Two access openings in the flanks of a cast aluminium robot link need lids. Each opening is 60 × 40 mm with 16 mm corners. It lies in the middle of a flat-floored recess, about 100 × 58 mm at the floor and 4 mm deep, with rounded corners. The casting is about 9 mm thick round the opening, enough for M5 threads.

The lid keeps dust and fingers away from the leads inside. It carries no load, but is taken off at service and must not be bent by a careless screwdriver. Quantity: 600 a year.

A flat plate is enough, so it is laser-cut from 1.9 mm S235 sheet and painted black. It needs no tool and no bend.

The outline is 96 × 54 mm with 20 mm corners. That leaves about 2 mm to the recess wall all round and overlaps the opening by 7 mm along its long sides. At 1.9 mm thick, the plate lies below the link's surface.

Only the ends have room for screws, where the overlap is 18 mm. Two M5 go there, 78 mm apart, in holes of 5.5 mm. Two screws also make the lid quick to remove.

The model, in build123d:

```python
"""Hatch cover."""

import math
from build123d import *

CLEARANCE = {3: 3.4, 4: 4.5, 5: 5.5, 6: 6.6, 8: 9, 10: 11, 12: 13.5, 16: 17.5, 20: 22}
HATCH_COVER = (96, 54, 20)
HATCH_SCREWS = 39
THIN = 1.9


def level(z, x=0, y=0, way=1):
    """A level plane, looking up or down."""
    return Plane((x, y, z), x_dir=(1, 0, 0), z_dir=(0, 0, way))


def oblong(u0, u1, v0, v1, r=0):
    return [(u0, v0, r), (u1, v0, r), (u1, v1, r), (u0, v1, r)]


def outline(points):
    """A face through corners (u, v) or (u, v, radius)."""
    spots, bends = [Vector(p[0], p[1]) for p in points], []
    for k, at in enumerate(spots):
        r = points[k][2] if len(points[k]) > 2 else 0
        back, on = (spots[k - 1] - at).normalized(), (spots[(k + 1) % len(spots)] - at).normalized()
        half = math.radians(back.get_angle(on)) / 2
        bends.append((at + back * (r / math.tan(half)), at + (back + on).normalized() * (r / math.sin(half) - r), at + on * (r / math.tan(half))) if r else (at,))
    return joined(bends)


def rounded_rectangle(w, h, r, u=0, v=0):
    return outline(oblong(u - w / 2, u + w / 2, v - h / 2, v + h / 2, r))


def joined(bends):
    edges = []
    for bend, following in zip(bends, bends[1:] + bends[:1]):
        if len(bend) == 3:
            edges.append(Edge.make_three_point_arc(*bend))
        if (bend[-1] - following[0]).length > 1e-4:
            edges.append(Edge.make_line(bend[-1], following[0]))
    face = Face(Wire(edges))
    return face if face.normal_at().Z > 0 else -face


def rod(d, lo, hi, plane=Plane.XY):
    return Solid.make_cylinder(d / 2, hi - lo, plane.offset(lo))


def drilled(points, d, depth, plane, above=0):
    """The rooms of equal holes behind a face."""
    return [rod(d, -depth, above, Plane(plane.from_local_coords(p), plane.x_dir, plane.z_dir)) for p in points]


def cut(*rooms):
    """Takes rooms, or lists of them, out of the piece that is being built."""
    for room in rooms:
        add(room, mode=Mode.SUBTRACT)


def flat(face, t, *holes):
    """A cut plate; each entry of holes is (places, diameter)."""
    with BuildPart() as plate:
        extrude(face, amount=t, dir=(0, 0, 1))
        cut(*(drilled(points, d, t, level(t)) for points, d in holes))
    return plate.part


result = flat(rounded_rectangle(*HATCH_COVER), THIN, ([(HATCH_SCREWS, 0), (-HATCH_SCREWS, 0)], CLEARANCE[5]))
```
